Each side wheel of a stair-climbing robot is driven by an upright motor through two greased mitre gears. Design the case round them, twenty a year. The grease must stay in and grit out.

Datum: the point where the motor and wheel axes cross, y outward, z up.
- Gears: 21.4 mm across, backs at z = 20 and y = 20. The motor gear's set screw is at z = 16.5 and needs a key from outboard.
- Motor: face at z = 23.5, pilot 9 by 2, two M3 threads 17 apart across the wheel axis. The screws can only be driven from below.
- Inner wheel bearing: 15 mm outside, from y = −17 to −12.
- A cap closes the outboard side at y = 15.5, with a 24 mm spigot 3 long and two M3 screws at x = ±10.5, z = 17.
- The leg's sleeve stands on top from z = 23.5, 30 wide. Its inboard face, at y = −15.5, has M3 threads at x = ±10.5, z = 30.

At 1.5 N m the teeth push with about 180 N. The bearing takes up to 90 N.

Two gear rooms cross at right angles inside a shell that opens wide only toward the cap. PA12 printed from powder gives that in one piece. The seats for bearing, cap and motor are milled afterwards, because the gears' mesh depends on them.

The rooms are 24 and 23.8 mm across, so 21.4 mm gears turn with over 1 mm to spare. The case is 30 mm wide, like the sleeve, which leaves walls of 3 mm. The bearing's seat is 14.95 mm for a press in nylon, with a 1.5 mm lip behind it.

The motor stands on the gear room's 2.5 mm ceiling. Its screws go in through two 7 mm holes in the underside, which rubber plugs then close; the floor is thickened there to hold them. A 3.5 mm hole reaches the set screw, and the cap covers it.

A tongue rises over the sleeve's inboard face and takes two countersunk screws. Threaded inserts take the cap's screws.

The part in CadQuery (millimetres):

```python
"""Gear case. Carries the side motor, the mitre gears and the inner wheel bearing; closed all round, and packed with grease.

Here y counts from the robot's middle: the motor and wheel axes cross at y = 175.5, z = 0."""

import cadquery as cq

Y = cq.Vector(0, 1, 0)
Z = cq.Vector(0, 0, 1)
BOTH = (1, -1)
CLEAR = {3: 3.4, 4: 4.5, 5: 5.5}
SUNK_HEAD = {3: 6.72, 4: 8.96}  # ISO 10642
INSERT_D = 4
INSERT_HOLE = 5.5
LEAD_IN = 0.4
SOFT_PRESS = 0.05
MOTOR_PILOT = (9, 2)
MOTOR_HOLES = 17
MOUNT_WALL = 2.5
SLEEVE_X = 15
SLEEVE_Y = (160, 186, 194)
CASE_TOP = 23.5
CASE_Y = 157
TONGUE_TOP = 36
SIDE_MOTOR_Y = 175.5
CAP_T = 3
GEAR_ROOM = 24
KEY_HOLE = 3.5
SUMP_Z, SUMP_END, CASE_PLUG = -6.5, 181, (7, 4.5)  # the gear room's floor is thick where its plugs sit
CASE_SCREW_X, CASE_SCREWS_Z = 10.5, (17, 30)
WHEEL_BEARING, LIP, LIP_BORE = (6, 15, 5), 1.5, 12.5  # 696-2RS
MITRE_SCREW = 16.5
CAP_Y = SLEEVE_Y[2] - CAP_T
INNER_BEARING_Y = CASE_Y + LIP


def block(xs, ys, zs):
    centre = tuple(sum(v) / 2 for v in (xs, ys, zs))
    return cq.Workplane("XY", origin=centre).box(*(abs(v[1] - v[0]) for v in (xs, ys, zs)))


def bore(body, point, way, d, depth, mouth=0):
    """A hole from point along way, with a chamfer at its mouth."""
    start = cq.Vector(*point)
    body = body.cut(cq.Workplane(obj=cq.Solid.makeCylinder(d / 2, depth, start, way)))
    if mouth:
        body = body.cut(cq.Workplane(obj=cq.Solid.makeCone(d / 2 + mouth, d / 2, mouth, start, way)))
    return body


def countersink(body, point, way, size, depth):
    return bore(body, point, way, CLEAR[size], depth, (SUNK_HEAD[size] - CLEAR[size]) / 2)


def case_outline(top):
    return (
        cq.Workplane("XZ", origin=(0, CAP_Y, 0))
        .moveTo(-SLEEVE_X, 0)
        .threePointArc((0, -SLEEVE_X), (SLEEVE_X, 0))
        .lineTo(SLEEVE_X, top)
        .lineTo(-SLEEVE_X, top)
        .close()
    )


seat_end, ceiling = INNER_BEARING_Y + WHEEL_BEARING[2], CASE_TOP - MOUNT_WALL

case = case_outline(CASE_TOP).extrude(CAP_Y - CASE_Y)
case = case.union(block((-SLEEVE_X, SLEEVE_X), (CASE_Y, SLEEVE_Y[0]), (CASE_TOP, TONGUE_TOP)))
case = bore(case, (0, CAP_Y, 0), -Y, GEAR_ROOM, CAP_Y - seat_end, LEAD_IN)
case = case.union(block((-GEAR_ROOM / 2, GEAR_ROOM / 2), (seat_end, SUMP_END), (-GEAR_ROOM / 2, SUMP_Z)))
case = case.intersect(case_outline(2 * TONGUE_TOP).extrude(CAP_Y - CASE_Y))
case = bore(case, (0, SUMP_END, 0), -Y, WHEEL_BEARING[1] + 1, SUMP_END - seat_end)
case = bore(case, (0, SIDE_MOTOR_Y, 0), Z, GEAR_ROOM - 0.2, ceiling)
case = bore(case, (0, seat_end, 0), -Y, WHEEL_BEARING[1] - SOFT_PRESS, WHEEL_BEARING[2], LEAD_IN)
case = bore(case, (0, CASE_Y, 0), Y, LIP_BORE, LIP)
case = bore(case, (0, SIDE_MOTOR_Y, ceiling), Z, MOTOR_PILOT[0], MOUNT_WALL)
case = bore(case, (0, CAP_Y, MITRE_SCREW), -Y, KEY_HOLE, CAP_Y - SIDE_MOTOR_Y)  # reaches the motor gear's set screw; the cap covers it
for s in BOTH:
    case = countersink(case, (s * MOTOR_HOLES / 2, SIDE_MOTOR_Y, ceiling), Z, 3, MOUNT_WALL)
    case = bore(case, (s * MOTOR_HOLES / 2, SIDE_MOTOR_Y, 0), -Z, CASE_PLUG[0], SLEEVE_X)  # the motor's screws go in here, then a plug
    case = countersink(case, (s * CASE_SCREW_X, CASE_Y, CASE_SCREWS_Z[1]), Y, 3, SLEEVE_Y[0] - CASE_Y)
    case = bore(case, (s * CASE_SCREW_X, CAP_Y, CASE_SCREWS_Z[0]), -Y, INSERT_D, INSERT_HOLE)

result = case
```
